Behind the pins of a moulded mains plug, the crimps and loose cores need a cover that can be filled with resin and then withstands the melt of a soft outer body. z runs rearward from the plug's face.

The hood stands on the pin carrier's rim at z = 21. The carrier's opening is 25.4 x 27.4 mm with 10 mm corners. Earth strip legs rise on both y sides, 31.4 mm apart inside. One 3.7 mm earth core is welded to the +y leg at z = 23 and has to get out to it.

Crimp barrels, 4 mm thick, end at z = 28, x = ±9.5. The cable's 10 mm sheath ends at z = 46, and its five cores spread from there. The outer body is 31 x 34.6 mm; leave it at least 1 mm of skin.

The hood is slid down the cable before filling. 30,000 a year.

The cover must keep hot melt off the cores, and the resin inside will back it up, so a thin wall is enough: 1.5 mm, and 1.2 mm at the neck's end, of glass-filled PBT, flame-retardant because mains crimps lie inside.

Its box is 27.6 x 31.2 mm, which fits between the strip's legs and leaves skin for the outer body. Four inner ribs reach 3 mm into the carrier's opening and end at its rounded corners, so the hood centres itself.

From the roof's inner face at z = 37.5 a funnel narrows from 17 mm to the cable and gives the cores room to spread. A neck follows to z = 50 and overlaps the sheath's last 4 mm; its 10 mm bore keeps the melt out.

Two 3.5 mm holes in the roof serve for filling: resin enters by one and air leaves by the other. On their own they don't fill the funnel: with the cable up, resin runs out of the open hole at z = 39, while air stays shut in the funnel up to the sheath's end at z = 46, 7 mm higher, and the melt would press on a thin neck with no resin behind it. So the neck has a 1.5 mm air hole at z = 45, whose top edge lies 0.25 mm below the sheath's end. It faces -x, clear of whatever stands in the roof holes, and a side pin in the mould forms it. Resin goes in through a nozzle that seals in one roof hole; the other is stopped once resin shows there, and filling goes on until resin runs from the neck's air hole without bubbles. The nozzle's throwaway tip is then shut and left in; tip and stop come out only when the resin has set, or the 6 mm of it above the roof would run back out. A notch 4 mm wide and 4 mm high at the rim lets the earth core out to its leg. Its top, at z = 25, lies 14 mm below the roof holes, so the gaps round core and leg have to be sealed with glue before filling, or resin runs out there.

CAD program (CadQuery, mm):

```python
"""Plug hood."""

import cadquery as cq

CABLE_D = 10
CORE_D = 3.7
EARTH_SPAN = 33
STRIP_T = 0.8
CARRIER_L = 21
HOOD_END = 39
HOOD_HOLES, HOOD_HOLE, HOOD_NOTCH = [(0, 11.5), (0, -11.5)], 3.5, CORE_D + 0.3
FUNNEL_D = 17
FUNNEL_END = 43
NECK_END = 50
AIR_HOLE, AIR_HOLE_Z = 1.5, 45  # just below the sheath's end at z = 46


def level(z):
    return cq.Workplane("XY", origin=(0, 0, z))


def turned(*profile):
    """A solid of revolution about z from (diameter, z) corners."""
    return (
        cq.Workplane("XZ")
        .polyline([(d / 2, z) for d, z in profile])
        .close()
        .revolve(360, (0, 0, 0), (0, 1, 0))
    )


def hood_form(inset):
    sections = []
    for z, less in ((CARRIER_L, inset), (HOOD_END - inset, inset + 0.4)):
        section = (
            cq.Sketch()
            .rect(27.6 - 2 * less, EARTH_SPAN - 2 * STRIP_T - 0.2 - 2 * less)
            .vertices()
            .fillet(12.5 - less)
            .reset()
        )
        sections.append(section.moved(cq.Location(cq.Vector(0, 0, z))))
    return cq.Workplane("XY").placeSketch(*sections).loft()


def hood_neck():
    return turned((0, HOOD_END), (FUNNEL_D + 1.5, HOOD_END), (CABLE_D + 2.8, FUNNEL_END + 0.5), (CABLE_D + 2.4, NECK_END), (0, NECK_END))


def hood_funnel():
    return turned((0, HOOD_END - 2), (FUNNEL_D, HOOD_END - 2), (FUNNEL_D, HOOD_END - 1.5), (CABLE_D + 0.2, FUNNEL_END),
                  (CABLE_D, NECK_END), (0, NECK_END))


def hood_notch():
    """Where the earth core leaves the hood."""
    return cq.Workplane("XY", origin=(0, 15, CARRIER_L)).box(HOOD_NOTCH, 5, 2 * HOOD_NOTCH)


# ribs whose ends locate it in the carrier
ribs = (
    level(HOOD_END - 1.5)
    .polarArray(13, 45, 360, 4)
    .rect(3, 1.6)
    .extrude(CARRIER_L - HOOD_END - 1.5, taper=0.55)
)
holes = level(HOOD_END - 2).pushPoints(HOOD_HOLES).circle(HOOD_HOLE / 2).extrude(2)
# through the neck's -x wall, lets air out of the funnel
air_hole = cq.Workplane("YZ", origin=(0, 0, AIR_HOLE_Z)).circle(AIR_HOLE / 2).extrude(-CABLE_D)

result = (
    hood_form(0)
    .union(hood_neck())
    .cut(hood_form(1.5))
    .union(ribs)
    .cut(hood_funnel())
    .cut(holes)
    .cut(air_hole)
    .cut(hood_notch())
)
```
